Under each corner of a model spacecraft's base deck sits a cluster of five dummy thrusters: three point down and two point sideways, at right angles to each other. Design the piece that carries them. The 6.35 mm deck offers two M3 threads, one at the cluster's centre and one 7 mm from it along both axes toward the inner corner; each thruster has a stem 2.96 mm across and 3.5 mm long and stands 10 mm out, with a bell 6.2 mm wide. Skirts of the outer walls hang 23 mm from the centre on the nearer side. There is no thrust, only handling, and eight are needed a year.

Five stems in three directions and two screws have to share one small piece without their holes meeting. A square block does that, milled from 6061 plate.

It is 22 × 22 × 10 mm with 3 mm corners. A sideways thruster then ends 11 + 10 = 21 mm from the centre, 2 mm inside the nearer skirt. The second screw takes one corner of a 14 mm square, and the three downward thrusters take the other three. The sideways seats lie in the middle of two faces, at half height, so they pass between the downward ones.

All five seats are reamed to 3 mm and 4 mm deep, so that a stem seats on its shoulder and not on the bottom, with 0.02 mm round it for adhesive. The two screw holes are 3.4 mm and go right through. An M3 × 16 screw reaches 6 mm into the deck.

The model, in FreeCAD:

```python
"""Thruster block."""

import FreeCAD as App
import Part
from FreeCAD import Vector

BLOCK_W = 22
BLOCK_H = 10
BLOCK_PITCH = 7
THRUSTER_STEM = 3
CLEARANCE = {2: 2.4, 2.5: 2.9, 3: 3.4, 4: 4.5, 5: 5.5, 6: 6.6}
X, Y, Z = Vector(1, 0, 0), Vector(0, 1, 0), Vector(0, 0, 1)


def clear(at, along, size, depth):
    return [Part.makeCylinder(CLEARANCE[size] / 2, depth, p, along) for p in at]


def core_of(d, depth):
    """Diameter and full depth of the drill that goes first."""
    return round(d - 0.2, 1), depth + 0.6


def reamed(at, along, d, depth):
    core, deep = core_of(d, depth)
    tools = []
    for p in at:
        tools += [Part.makeCylinder(d / 2, depth, p, along),
                  Part.makeCylinder(core / 2, deep, p, along),
                  Part.makeCone(core / 2, 0, 0.3 * core, p + along * deep, along)]
    return tools


BLOCK_SCREWS = ((0, 0), (-BLOCK_PITCH, -BLOCK_PITCH))
BLOCK_HOLES = [*clear([Vector(x, y, -BLOCK_H) for x, y in BLOCK_SCREWS], Z, 3, BLOCK_H),
               *reamed([Vector(sx * BLOCK_PITCH, sy * BLOCK_PITCH, -BLOCK_H) for sx, sy in ((1, 1), (1, -1), (-1, 1))], Z, THRUSTER_STEM, 4)]
for n in (X, Y):
    BLOCK_HOLES += reamed([n * (BLOCK_W / 2) - Z * (BLOCK_H / 2)], n * -1, THRUSTER_STEM, 4)

block = Part.makeBox(BLOCK_W, BLOCK_W, BLOCK_H, Vector(-BLOCK_W / 2, -BLOCK_W / 2, -BLOCK_H))
block = block.makeFillet(3, [e for e in block.Edges if abs(e.BoundBox.ZLength - BLOCK_H) < 0.01])
block = block.cut(BLOCK_HOLES).removeSplitter()

result = block
Part.show(result)
```
